At 15,000 rpm a narrow belt drives the bar-shaped weapon of a small combat robot. Something must stop the belt from wandering off its pulley toward the bar.

Datum: the pulley's end face, z = 0; the bar lies on the negative side.
- Bar: flat end at z −3.5, 31.8 × 19.05 mm, centred on the axis.
- Pulley: 27.9 mm over its teeth. Its neck, 12.63 mm in diameter, passes through to the bar and centres the part.
- Two 4.17 mm screws, 9.5 mm either side of the axis, clamp pulley and part to the bar.
- Belt: 4 mm wide, back at 14.7 mm radius, its near edge at z 1.5. It may rub.
- A fixed wall stands 39 mm from the axis.
- Drive torque 0.26 N m; grit and shocks.
- Needed: 200 a year.

The belt's edge will rub here at speed, so I choose acetal, which slides well and weighs little. The piece is round apart from two holes: it is turned from bar in one chucking, and the holes are drilled in a jig.

The rim is 37 mm across and stands 3.8 mm above the belt's back. From 31 mm outward its face falls away by 0.5 mm, which leads a wandering belt back in.

The rim is only 1.5 mm thick. A 28 mm boss, 2 mm long, fills the space to the bar. It reaches past the 4.4 mm screw holes, so the clamping force runs straight through solid material.

The bore is 12.7 mm, a close slip fit on the 12.63 mm neck, with a 0.4 mm lead-in on the pulley's side.

CAD program (build123d, mm):

```python
"""Inner flange. The belt's side on z = 0."""

from build123d import *

LEAD_IN = 0.4
FLANGE_D = 37
FLANGE_LEAD = 0.5
FLANGE_LEAD_D = 31
INNER_FLANGE_T, INNER_BOSS_D, INNER_BOSS_L = 3.5, 28, 2
INNER_FLANGE_BORE = 12.7
PULLEY_SCREW_X = 9.5
PULLEY_CLEAR = 4.4

rim, bore = INNER_BOSS_L - INNER_FLANGE_T, INNER_FLANGE_BORE / 2
with BuildPart() as flange:
    with BuildSketch(Plane.XZ):
        Polygon((bore, -LEAD_IN), (bore + LEAD_IN, 0), (FLANGE_LEAD_D / 2, 0), (FLANGE_D / 2, -FLANGE_LEAD), (FLANGE_D / 2, rim),
                (INNER_BOSS_D / 2, rim), (INNER_BOSS_D / 2, -INNER_FLANGE_T), (bore, -INNER_FLANGE_T), align=None)
    revolve(axis=Axis.Z)
    with PolarLocations(PULLEY_SCREW_X, 2):
        Hole(PULLEY_CLEAR / 2)

result = flange.part
```
